Wires run through the centre of a robot's wrist joint, inside a rotor shaft that spins at 3,535 rpm. This part turns slowly with the joint's output, keeps the wires off the shaft and carries the output encoder's ring. Measured from the outer face of the output flange, the flange has a 10 mm bore 7 mm long, with a shim of 0 to 1 mm, nominally 0.5 mm, on its inner side to set the encoder's height. The shaft's 13 mm bore begins at 9 mm. A ball bearing 10 mm in bore and 4 mm wide sits in the shaft's end from 110.6 mm, and the encoder ring, bore 9.96 mm, has its stop at 121.1 mm. The wire bundle is 3.5 mm thick and twists one turn either way. Three joints an arm make 3,000 a year.

The room is a 13 mm bore, and the wires want as much of it as they can get. A 12 mm tube leaves 0.5 mm a side to the spinning shaft, and its 8 mm bore lets a 3.5 mm bundle twist freely.

Both ends step down to about 10 mm, which leaves 1 mm of wall there. The flange end is 10.03 mm across, a 0.03 mm press fit, and 7.5 mm long: 7 mm of bore and 0.5 mm of shim. Its shoulder stops on the shim, so changing the shim moves the encoder ring.

The other end is 9.99 mm across for 12 mm. It slides into the ball bearing at assembly, yet holds the encoder ring by a 0.03 mm press. The bore's mouths are chamfered so that they don't cut the wires.

The part starts as drawn 6061 tube, so only the ends need turning, in a collet. It is then anodised. A 0.01 mm film adds about 0.01 mm to a diameter, which would use up the play in the bearing, so the ends are turned to 10.02 and 9.98 mm and reach the sizes above with the film on.

CAD program (FreeCAD, mm):

```python
"""Small cable tube."""

import FreeCAD as App
import Part
from FreeCAD import Vector

SLIP = 0.04  # play of a pilot or a bonded seat, on the diameter
SHIELD = 6
SPRING_ROOM = 2
FLANGE_PLATE = 16
BEARING_WIDTH = 7
CABLE_TUBE_WALL = 2
RING_LIP = 1
SHIM = 0.5  # one for each encoder ring, picked from 0 to 1 in steps of 0.05 to set its air gap
COIL_ROOM = 2  # air under a winding

# the shaft's sizes
tube_bearing_bore = 10
tube, tube_press = 6, 0.03
tube_end, tube_bore = tube_bearing_bore / 2, tube - CABLE_TUBE_WALL
tube_journal = tube_end - SLIP / 8

# the joint's sizes
face = -82
bulkhead, coil_well = 6.5, 2.5
gear_sunk, gear_length = 5, 33.5
stator_length, brake_length = 29, 16

out = face + gear_sunk  # the gear's output face
floor = out + gear_length  # the bulkhead's two sides
deck = floor + bulkhead
well_floor = deck - coil_well  # the winding's end dips into a well in the bulkhead
stator_z = well_floor + COIL_ROOM
barrel_top = stator_z + stator_length + 4
brake_z = barrel_top + SHIELD
front_bearing = out - BEARING_WIDTH
brake_top = brake_z + brake_length
spring_z = front_bearing - SPRING_ROOM
board_z = brake_top + 13
track_z = board_z - 1.4  # 0.5 under the encoder chips
tube_z = out - FLANGE_PLATE
tube_length = track_z - RING_LIP - tube_z


def section(points):
    """A half section in the XZ plane from (r, z)."""
    corners = [Vector(r, 0, z) for r, z in points]
    return Part.Face(Part.makePolygon(corners + corners[:1]))


def turn(points):
    return section(points).revolve(Vector(0, 0, 0), Vector(0, 0, 1), 360)


def cable_tube_ends():
    """Outside and inside of the end that is pressed into the flange, and of the journal for the bearing and the encoder ring."""
    c, ends = 0.3, []
    for r, end, shoulder, way in ((tube_end + tube_press / 2, 0, spring_z + SHIM - tube_z, 1), (tube_journal, tube_length, tube_length - 12, -1)):
        ends.append(([(r - c, end), (r, end + way * c), (r, shoulder), (tube, shoulder)], [(tube_bore + c, end), (tube_bore, end + 3 * way * c)]))
    return ends


(seat, low_mouth), (journal, high_mouth) = cable_tube_ends()

result = turn(seat + journal[::-1] + high_mouth + low_mouth[::-1])
Part.show(result)
```
